Needed: the round side wall of a flask heater, 1,000 a year. All heights are from the bench.

1. Below, it enters a base cup, 393.2 mm inside and 395 mm outside, with its rim at 94 mm. The cup has five 4 mm screw holes at 88 mm, 72° apart from the front. The wall's weight and load must rest on that rim, wherever the wall sits in the cup.
2. Above, a cap 392.2 mm inside comes down over it and must stop with its edge at 292 mm. The cap's roof is at 309 mm inside.
3. A ring 390.0 mm outside, 15 mm high from 124.7 mm, is welded inside and brings 160 N.
4. Taken off the base, the wall stands on its own end. A spout inside hangs down to 82.7 mm and must stay clear of the table.
5. It runs at about 55 °C and is wiped with ethanol.

Stress is no issue: 160 N on a ring of π × 391 × 0.91 = 1,118 mm² is 0.14 MPa. So 0.91 mm DC01 steel does. I roll and seam-weld a drum, spin its beads and lower end over a split mandrel, and powder-coat it after welding.

The outside is 392.0 mm, which leaves 0.6 mm a side in the cup and 0.1 mm in the cap, close enough for spot welds. The inside, 390.2 mm, fits the ring in the same way.

Two beads make the stops. Each is 2.3 mm high. If the wall is pushed fully to one side, the gap opposite grows to 1.2 mm, and the lower bead still overlaps the rim. The upper bead stops the cap at 292 mm.

The wall runs from 79 to 307 mm, so the spout clears the table by 3.7 mm. The lower end turns in on a 3 mm radius and leads into the cup. Five 4.2 mm holes take M3 clinch nuts, flush outside.

The part in CadQuery (millimetres):

```python
"""Shell."""

from math import cos, radians, sin, sqrt
import cadquery as cq

BODY_R, HEIGHT, SHEET, CORNER = 197.5, 310, 0.91, 3
BASE_TOP = 94
SKIRT = 18
LAP, TURN_IN, BASE_PLAY, RING_PLAY = 15, 3.5, 0.6, 0.1  # the shell's ends inside base and cap
SHELL_R = BODY_R - SHEET - BASE_PLAY
SHELL_LOW, SHELL_TOP = BASE_TOP - LAP, HEIGHT - SKIRT + LAP
BEAD_ROOT, BEAD_CREST, BEAD_FLANK = 1, 3, 65
BEAD_W = 2 * (BEAD_ROOT + BEAD_CREST) * sin(radians(BEAD_FLANK))
BEAD_H = (BEAD_ROOT + BEAD_CREST) * (1 - cos(radians(BEAD_FLANK)))
SCREW_Z, SCREW_ANGLES = 88, range(0, 360, 72)
CLINCH_HOLE = 4.2


def bead(line, root, crest, way):
    """Carry the line over an outward bead, upward (way 1) or downward (way -1)."""
    out = 1 - cos(radians(BEAD_FLANK))
    along = way * sin(radians(BEAD_FLANK))
    return (
        line.tangentArcPoint((root * out, root * along))
        .tangentArcPoint((0, 2 * crest * along))
        .tangentArcPoint((-root * out, root * along))
    )


def shell_profile():
    # The rims of base and cap stop against the flanks of the beads
    lower = BASE_TOP - BEAD_W / 2 + sqrt(BEAD_CREST ** 2 - (BEAD_CREST - BEAD_H + BASE_PLAY) ** 2)
    upper = HEIGHT - SKIRT + sqrt(BEAD_ROOT ** 2 - (BEAD_ROOT - RING_PLAY) ** 2) - BEAD_W
    inner_r, inner_corner = SHELL_R - SHEET, CORNER - SHEET

    # Outer side, upward
    wall = (
        cq.Workplane("XZ")
        .moveTo(SHELL_R - TURN_IN, SHELL_LOW)
        .lineTo(SHELL_R - CORNER, SHELL_LOW)
        .tangentArcPoint((CORNER, CORNER))  # leads into the base
    )
    for z in (lower, upper):
        wall = bead(wall.lineTo(SHELL_R, z), BEAD_ROOT, BEAD_CREST, 1)
    wall = wall.lineTo(SHELL_R, SHELL_TOP).lineTo(inner_r, SHELL_TOP)

    # Inner side, downward
    for z in (upper, lower):
        wall = bead(wall.lineTo(inner_r, z + BEAD_W), BEAD_ROOT + SHEET, BEAD_CREST - SHEET, -1)
    return (
        wall.lineTo(inner_r, SHELL_LOW + CORNER)
        .tangentArcPoint((-inner_corner, -inner_corner))
        .lineTo(SHELL_R - TURN_IN, SHELL_LOW + SHEET)
        .close()
    )


reach = 3

piece = shell_profile().revolve(360, (0, 0, 0), (0, 1, 0))

hole = (
    cq.Workplane("XZ", origin=(0, -SHELL_R, SCREW_Z))
    .circle(CLINCH_HOLE / 2)
    .extrude(reach, both=True)
)
for a in SCREW_ANGLES:
    piece = piece.cut(hole.rotate((0, 0, 0), (0, 0, 1), a))

result = piece
```
